This is the underwater bearing of a small boat's propeller shaft, at the open end of a grease-filled tube.

The tube is brass, 10 mm outside, with a seat 8.2 mm in diameter and 10.5 deep at its end. The shaft is 316 stainless, ground to 3.99 mm, and turns at 6,500 rpm either way. Going ahead, a plastic ring 10 mm across, turning with the shaft, pushes on the bearing's outer face with up to 22 N.

Grease is pumped in at the far end from time to time. Air and old grease must leave through or past this bearing at under 2 bar, or the seal at the dry end suffers.

Needed: 300 a year, two for each boat. They run in lake water with some grit.

A wet, greased bearing calls for bronze; phosphor bronze stands water and wears well against stainless as long as grease keeps the grit out. The 316 shaft is not hard, and grit that beds in the bronze will score it. So after each day in gritty water grease is pumped in until it comes out clean at the bush, and a scored shaft is changed. The bush is turned and reamed in one chucking.

Its body is 8.23 mm across, 0.03 mm over the seat, so it presses in and stays. It is 10 mm long. The bore is 4.03 mm, which leaves 0.04 mm for the shaft; pressing closes it a little, so the reamer goes through again afterwards.

A flange, 10 mm across and 2 thick, stops the bush against the tube and takes the thrust.

With 0.04 mm of play the grease would hardly pass. Two grooves, 2 mm wide and 1.1 deep, run the full length of the bore, and leave 1 mm of wall outside them, 0.86 mm at their corners. The thrust ring would close their ends, so they continue across the flange's face, 1 mm deep. About 53 mm² of face remains: 22 / 53 = 0.4 MPa.

The part in build123d (millimetres):

```python
"""Stern bush. The plain bearing at the wet end. Air and spent grease leave the tube through its grooves, at under 2 bar. Its flange stands on z = 0."""

import math
from build123d import *

SHAFT_D = 4
TUBE_D = 10
STERN_BUSH_D = 8.23
STERN_BUSH_L = 10
STERN_FLANGE_T = 2
GREASE_WAY_W, GREASE_WAY_SPAN, GREASE_WAY_DEPTH = 2, 6.2, 1  # two grooves through the bush and out across its thrust face


def tan(degrees):
    return math.tan(math.radians(degrees))


def at_z(z):
    return Plane.XY.offset(z)


def rounded(corners, plane=Plane.XY):
    """The face inside a polygon of (u, v) or (u, v, corner radius); a long sweep tightens to fit its sides."""
    points, radii, count = [Vector(*c[:2]) for c in corners], [c[2] if len(c) > 2 else 0 for c in corners], len(corners)
    ways = [(points[(k + 1) % count] - points[k]).normalized() for k in range(count)]
    legs = [radii[k] * tan(ways[k - 1].get_angle(ways[k]) / 2) for k in range(count)]
    for k in range(count):
        j = (k + 1) % count
        sweep, other = (k, j) if radii[k] > radii[j] else (j, k)
        legs[sweep] = max(min(legs[sweep], (points[j] - points[k]).length - 0.5 - legs[other]), 0)
    edges = []
    for k in range(count):
        j = (k + 1) % count
        if legs[k]:
            edges.append(Edge.make_tangent_arc(points[k] - ways[k - 1] * legs[k], ways[k - 1], points[k] + ways[k] * legs[k]))
        edges.append(Edge.make_line(points[k] + ways[k] * legs[k], points[j] - ways[k] * legs[j]))
    return plane * Face(Wire(edges))


def half_section(points):
    """The face that a round piece is revolved from: (radius, z) or (radius, z, corner radius)."""
    return rounded(points, Plane.XZ)


RING_BORE = SHAFT_D + 0.03

r, hole = STERN_BUSH_D / 2, RING_BORE / 2
with BuildPart() as bush:
    revolve(half_section([(hole, -STERN_BUSH_L), (r - 0.5, -STERN_BUSH_L), (r, 0.5 - STERN_BUSH_L), (r, 0), (TUBE_D / 2, 0), (TUBE_D / 2, STERN_FLANGE_T), (hole, STERN_FLANGE_T)]), Axis.Z)
    with BuildSketch(at_z(STERN_FLANGE_T)):
        Rectangle(GREASE_WAY_W, GREASE_WAY_SPAN)
    extrude(amount=-STERN_FLANGE_T - STERN_BUSH_L, mode=Mode.SUBTRACT)
    with BuildSketch(at_z(STERN_FLANGE_T)):
        Rectangle(GREASE_WAY_W, 2 * TUBE_D)
    extrude(amount=-GREASE_WAY_DEPTH, mode=Mode.SUBTRACT)

result = bush.part
```
